Please design the back half of a handheld tester's case: 70 x 86.5 mm, 6.5 mm corners, 15 mm from seam to back. Datum: case centre at the seam, y towards the output end.

- Front half: its rim keeps a 1.05 mm outer skirt, cleared 1.7 mm deep inside. Its screw bosses end 3 mm above the seam at (±27, ±33). Screws, 2.2 x 9.5 mm with 4.2 mm heads, enter from behind and need 7.5 mm in those bosses.
- Circuit board: underside 6 mm below the seam, 2.5 mm holes at (±27, ±25). 2.2 x 8 mm screws hold it at y = 25; the front half presses it down at y = -25.
- Cell under the board: 42 x 30 mm, centred (-2, 14), reaching 12 mm below the seam.
- End panels: 52 x 20.4 x 1.6 mm, centred on the seam, inner faces at y = ±39.15, visible from outside.

Thumbs push 30 N on the board at (0, -23.8) and (±16, -10.7). Pressing a knob onto its shaft puts about 55 N on either of the outer two. Indoor use; 10,000 a year.

The shell has to position everything from one side, so I mould it in ABS with all features along the pull, 2.2 mm walls and 1 degree of draft on them.

The case screws are much shorter than the shell is deep. Each therefore sits at the bottom of a 4.7 mm well inside a 7.2 mm boss, which leaves a 1.25 mm wall. The boss rises 3 mm past the seam to meet its partner, with 2 mm of plastic under the screw head.

Two 4.6 mm posts take the board screws. At the other end 2.3 mm pegs only locate the board, since it is held from above. Ribs 1.2 mm thick support it directly under the two outer push points and close to the middle one. Another rib stands beside the cell.

A lip 1 mm thick and 1.5 mm high fits inside the front skirt with 0.15 mm of play. Each end is notched 8.5 mm deep, so the panel shows while its edges stay trapped in a channel.

The part in CadQuery (millimetres):

```python
"""Rear shell, seam on z = 0 and back upward: what the brief puts below the seam has positive z here."""

import math

import cadquery as cq

WIDTH, OVERALL_LENGTH, PLUG_OUT = 70, 94, 7.5
LENGTH = OVERALL_LENGTH - PLUG_OUT
CORNER_R, SHOULDER_R = 6.5, 5
HALF = 15
WALL, RIB, DRAFT, RIB_DRAFT = 2.2, 1.2, 1, 0.6
LIP = 1
LIP_H = 1.5
PLAY = 0.1
SCREW_X, BOSS_Y, POST_Y = 27, 33, 25
BOSSES = [(x, y) for x in (-SCREW_X, SCREW_X) for y in (-BOSS_Y, BOSS_Y)]
POSTS, PEGS = ([(x, y) for x in (-SCREW_X, SCREW_X)] for y in (POST_Y, -POST_Y))
PILOT_D, CLEAR_D, HEAD_ROOM_D, POST_D, BOSS_D = 1.85, 2.5, 4.7, 4.6, 7.2
BOSS_RISE, SCREW_SEAT, TIE_L, POST_FLOOR, PEG_D, PEG_H = 3, 2, 7, 1.5, 2.3, 1.3
PANEL = (52, 20.4, 1.6)
PANEL_Y = 39.15
NOTCH, NOTCH_R, SEAT_X, WEB_L = (50, 17), 2, 13, 4
KNOB_X = 16
KNOB_Y = -10.7
KNOBS = [(-KNOB_X, KNOB_Y), (KNOB_X, KNOB_Y)]
BOARD_Z = 9
SUPPORTS = [*[((x, 31), (7, RIB)) for x in (-7.5, 7.5)], ((0, -2.4), (20, RIB)), ((0, -30), (12, RIB)),
            *[(at, (4, RIB)) for at in PEGS], *[(at, (RIB, 8)) for at in KNOBS]]


def level(z):
    """A workplane at height z."""
    return cq.Workplane("XY", origin=(0, 0, z))


def ribs(places, size, z, height):
    """Straight ribs that widen upwards by the draft and keep sharp corners."""
    length, width = size
    growth = 2 * height * math.tan(math.radians(RIB_DRAFT))
    rib = (
        level(z)
        .rect(length, width)
        .workplane(offset=height)
        .rect(length + growth, width + growth)
        .loft(ruled=True)
        .val()
    )
    return cq.Workplane(obj=cq.Compound.makeCompound([rib.moved(cq.Location((x, y, 0))) for x, y in places]))


def outline(inset):
    """The rounded outline of the rim, less an inset."""
    sketch = (
        cq.Sketch()
        .rect(WIDTH - 2 * inset, LENGTH - 2 * inset)
        .vertices()
        .fillet(CORNER_R - inset)
        .reset()
    )
    return cq.Workplane("XY").placeSketch(sketch)


def hull(inset=0):
    """A shell's body, rim on z = 0, less an even skin."""
    return (
        outline(inset)
        .extrude(HALF - inset, taper=DRAFT)
        .faces(">Z")
        .edges()
        .fillet(SHOULDER_R - inset)
    )


def rim(outer, inner):
    """The band of the rim between two insets."""
    return outline(outer).extrude(-LIP_H).cut(outline(inner).extrude(-LIP_H))


def tray():
    """What both shells share: the wall, a channel for the panel at each end, and ribs that tie the bosses"""
    back = PANEL_Y - 2 * PLAY - RIB / 2
    side = PANEL[0] / 2 + 3 * PLAY + RIB / 2
    web_y = back + WEB_L / 2
    tie_x = SCREW_X + TIE_L / 2
    backs = ribs([(0, -back), (0, back)], (2 * side + RIB, RIB), 0, HALF)
    webs = ribs([(x, y) for x in (-side, side) for y in (-web_y, web_y)], (RIB, WEB_L), 0, HALF)
    seats = ribs(
        [(x, y) for x in (-SEAT_X, SEAT_X) for y in (-web_y, web_y)],
        (RIB, WEB_L),
        PANEL[1] / 2 + 2 * PLAY,
        HALF / 2,
    )
    ties = ribs(
        [(x, y) for x in (-tie_x, tie_x) for y in (-BOSS_Y, BOSS_Y)],
        (TIE_L, RIB),
        2 * BOSS_RISE,
        HALF,
    )
    return (
        backs.union(webs)
        .union(seats)
        .union(ties)
        .intersect(hull(WALL / 2))
        .union(hull().cut(hull(WALL)))
    )


def notches():
    """The windows in both ends through which the panels show."""
    window = (
        cq.Sketch()
        .trapezoid(*NOTCH, 90 - 3 * DRAFT)
        .vertices(">Y")
        .fillet(NOTCH_R)
        .reset()
    )
    return (
        cq.Workplane("XZ", origin=(0, -(PANEL_Y - 2), 0))
        .placeSketch(window)
        .extrude(8)
        .mirror("XZ", union=True)
    )


def screw_wells():
    return (
        level(SCREW_SEAT - BOSS_RISE)
        .pushPoints(BOSSES)
        .circle(HEAD_ROOM_D / 2)
        .extrude(HALF + BOSS_RISE, taper=-RIB_DRAFT)
    )


def pilot_holes(places, z, floor):
    return (
        level(z)
        .pushPoints(places)
        .circle(PILOT_D / 2)
        .extrude(HALF - floor - z, taper=RIB_DRAFT)
    )


bosses = (
    level(-BOSS_RISE)
    .pushPoints(BOSSES)
    .circle(BOSS_D / 2)
    .extrude(HALF + BOSS_RISE - WALL + 0.3, taper=-RIB_DRAFT)
)

supports = (
    level(HALF - BOARD_Z)
    .pushPoints(POSTS)
    .circle(POST_D / 2)
    .extrude(BOARD_Z - WALL / 2, taper=-RIB_DRAFT)
)
for at, size in SUPPORTS:
    supports = supports.union(ribs([at], size, HALF - BOARD_Z, BOARD_Z - WALL / 2))

shell = tray().union(rim(WALL - LIP, WALL)).union(bosses).union(supports)
floor = shell.faces(cq.selectors.NearestToPointSelector((0, 0, HALF - WALL))).val()
shell = shell.newObject([edge for root in floor.innerWires() for edge in root.Edges()]).fillet(WALL / 4)

pegs = (  # they locate the board under the controls
    level(HALF - BOARD_Z - PEG_H)
    .pushPoints(PEGS)
    .circle(PEG_D / 2)
    .extrude(BOARD_Z + PEG_H - WALL / 2, taper=-RIB_DRAFT)
)
clearances = level(-BOSS_RISE).pushPoints(BOSSES).circle(CLEAR_D / 2).extrude(SCREW_SEAT)

result = (
    shell.union(pegs)
    .cut(pilot_holes(POSTS, HALF - BOARD_Z, POST_FLOOR))
    .cut(clearances)
    .cut(notches())
    .cut(screw_wells())
)
```
